About halfway along a 730 mm electronics rack we want a steady that rests in the hull tube. It stops the rack from swinging and guides it as the tube slides over.

All positions are from the hull's axis, sideways and up. The tube's bore is 169. Two rails, 8 wide and 40 high, are centred at ±65, -18. A row of slots goes through each along its middle, from -26 up to -10. Two square bars of 10 are centred at ±25.3, -68. The steady is pushed on over their free ends and must then stay put without holes in them. Along the rack there are 18 mm between two trays, whose undersides lie at +2.

Above the trays, cables run up to 50 each side of the middle. An aerial's stem on top of the tube reaches down to 77.8 and has to pass as the tube goes on.

Count on 120 N downward when the vehicle is set down hard. The bore is anodised and must not be scratched. The place is dry. Quantity: 12 a year.

It has to slide on anodised aluminium without marking it, so the material is acetal, and the shape is flat enough to cut from 10 mm sheet. That leaves 4 mm to each tray if it stands midway.

At 167 across it has 1 mm of room all round in the tube. A mouth 104 wide is open at the top, from just below the trays, and passes cables and the aerial's stem. A 96 × 44 window below saves weight.

The openings for rails and bars are 0.4 larger than the metal, so the disc pushes on by hand. Two M4 set screws, 12 long, are driven in from the rim and press on the outer faces of the rails at -4, above their slots. They hold the disc anywhere without a hole in the rails.

Even if only the two bars pass the 120 N to the lower rim, that is 60 N on 10 × 10 mm each, or 0.6 MPa.

CAD program (build123d, mm):

```python
"""Rack disc."""

from build123d import *

DISC_D = 167
DISC_T = 10
RAIL = 10
RAIL_PLAY = 0.4
BEAM_T, BEAM_H, BEAM_SCREW_PITCH = 8, 40, 28  # the top rails are deep, and carry a loaded rack while its tube is off
TOP_RAILS, KEEL_RAILS = [(-65, -18), (65, -18)], [(-25.3, -68), (25.3, -68)]  # (y, z)
DISC_MOUTH, DISC_SILL, DISC_WINDOW, DISC_WINDOW_Z, SET_SCREW_L = 104, 1, (96, 44), -31, 12
DISC_SCREWS = [Pos(DISC_T / 2, side * (TOP_RAILS[1][0] + BEAM_T / 2 + SET_SCREW_L), TOP_RAILS[1][1] + BEAM_SCREW_PITCH / 2) * Rot(-90 * side, 0, 0)
               for side in (-1, 1)]


def drilled(places, d, depth):
    with Locations(*places):
        Hole(d / 2, depth)


def disc_outline(mouth, sill, window, window_z):
    """Open at the top for the cables and the aerials' stems."""
    with BuildSketch() as outline:
        Circle(DISC_D / 2)
        with Locations((0, sill)):
            RectangleRounded(mouth, DISC_D, 2, align=(Align.CENTER, Align.MIN), mode=Mode.SUBTRACT)
        fillet(outline.vertices().group_by(Axis.Y)[-1], 3)
        with Locations((0, window_z)):
            RectangleRounded(*window, 14, mode=Mode.SUBTRACT)
    return outline.sketch


def rack_disc_outline():
    disc = disc_outline(DISC_MOUTH, DISC_SILL, DISC_WINDOW, DISC_WINDOW_Z)
    with BuildSketch() as outline:
        add(disc)
        with Locations(*TOP_RAILS):
            Rectangle(BEAM_T + RAIL_PLAY, BEAM_H + RAIL_PLAY, mode=Mode.SUBTRACT)
        with Locations(*KEEL_RAILS):
            Rectangle(RAIL + RAIL_PLAY, RAIL + RAIL_PLAY, mode=Mode.SUBTRACT)
    return outline.sketch


with BuildPart() as disc:
    extrude(Plane.YZ * rack_disc_outline(), DISC_T)
    drilled(DISC_SCREWS, 4, SET_SCREW_L + 1)

result = disc.part
```
